Two upright side frames of a survey drone are tied at the bottom by one part, from which the payload hangs. Datum: x forward, y left, in mm.
- Frames: M3 threads at y = ±35.6, x = -115, -56, -16, 22 and 72.
- Casting stubs, 26 long at x = -36, stand down from the frames outside y = ±32.6 and must stay free.
- Press-in standoffs for 4.2 holes: belly and gimbal at (-12, ±26), (-90, 0), (55, ±24.5), (73, ±24.5); payload at (8, ±26), (-32, ±26).
- An air duct's gasket, 19 x 35, passes at (59.5, 0); two thin leads pass at x = 44.5, y = -7 and 8.
- Two port sockets on the hull's floor, each 12.6 long in x and 22.6 wide, stand up through the part's level at (-2, 0) and (23, 0).
- Loads: 30 N of payload; in a hard landing the legs, at x = -16, pull the frames apart with about 310 N.
- At this height the hull is 78 wide inside. Every gram counts.
- 2,000 a year, in damp air.

Pull between the frames and a light payload suit a flat sheet. Press-in standoffs need metal that flows into their grooves without cracking, so I take 5052-H32, 1.52 mm thick, laser-cut and tumbled. It needs no bends and no tool.

The plate is 203 x 77 mm. Five windows take out metal that carries little; one of them also passes the duct's gasket, a narrow one the leads, and the one just ahead of the legs both port sockets, with at least 1.7 mm to spare. What remains is a strip along each frame and bridges between them. The widest bridge, 27 mm, lies at the legs. Between its windows it has 27 x 1.52 = 41 mm², so the landing pull gives 310 / 41 = 8 MPa.

A notch 29 mm long in each edge clears the casting stubs. The frame screws have 3.4 mm holes, which allow for the scatter of two separate frames.

The model, in CadQuery:

```python
"""Lower deck."""

import cadquery as cq

BELLY_SCREWS = [(-12, 26), (-12, -26)]
PAYLOAD_X = -12
PAYLOAD_THREADS = (40, 52)
TAIL_SCREW = (-90, 0)
FRAME_Y = 32.6
PAD_Y = 38
FRAME_GATE = (-36, 26)  # the casting stub under each frame, which a notch clears: place, length
LOW_SCREWS_X = (-115, -56, -16, 22, 72)
DUCT_X = 59.5
LOWER_DECK, LOWER_DECK_T, LOWER_DECK_WINDOWS = (-124, 79, 37.5), 1.52, [(-106.5, 0, 19, 50), (-60, 0, 46, 38), (13, 0, 46, 36), (44, 0, 5, 22), (DUCT_X, 0, 21, 36)]
GIMBAL_X = 64
HANGER_SCREWS = (18, 24.5)
HANGER_HOLES = [(GIMBAL_X + dx * HANGER_SCREWS[0] / 2, side * HANGER_SCREWS[1]) for side in (1, -1) for dx in (1, -1)]
STANDOFFS, STANDOFF_HOLE = [*BELLY_SCREWS, TAIL_SCREW, *HANGER_HOLES], 4.2
PAYLOAD_HOLES = [(PAYLOAD_X + dx * PAYLOAD_THREADS[0] / 2, dy * PAYLOAD_THREADS[1] / 2) for dx in (1, -1) for dy in (1, -1)]
EDGE_Y = (FRAME_Y + PAD_Y) / 2 + 0.3


def rounded_plate(x, y, length, width, radius):
    return (
        cq.Workplane("XY")
        .center(x, y)
        .rect(length, width)
        .extrude(LOWER_DECK_T)
        .edges("|Z")
        .fillet(radius)
    )


def lower_deck():
    rear, front, half = LOWER_DECK
    deck = rounded_plate((rear + front) / 2, 0, front - rear, 2 * half + 2, 4)
    for x, y, length, width in LOWER_DECK_WINDOWS:
        deck = deck.cut(rounded_plate(x, y, length, width, min(length // 5 + 1, 4)))
    for y in (half + 1, -half - 1):
        deck = deck.cut(rounded_plate(FRAME_GATE[0], y, FRAME_GATE[1] + 3, 2 * (half + 1.5 - FRAME_Y), 1))
    return (
        deck.faces(">Z")
        .workplane(origin=(0, 0, 0))
        .pushPoints([(x, side * EDGE_Y) for x in LOW_SCREWS_X for side in (1, -1)])
        .hole(2 * 1.7)
        .faces(">Z")
        .workplane(origin=(0, 0, 0))
        .pushPoints([*STANDOFFS, *PAYLOAD_HOLES])
        .hole(STANDOFF_HOLE)
    )


result = lower_deck()
```
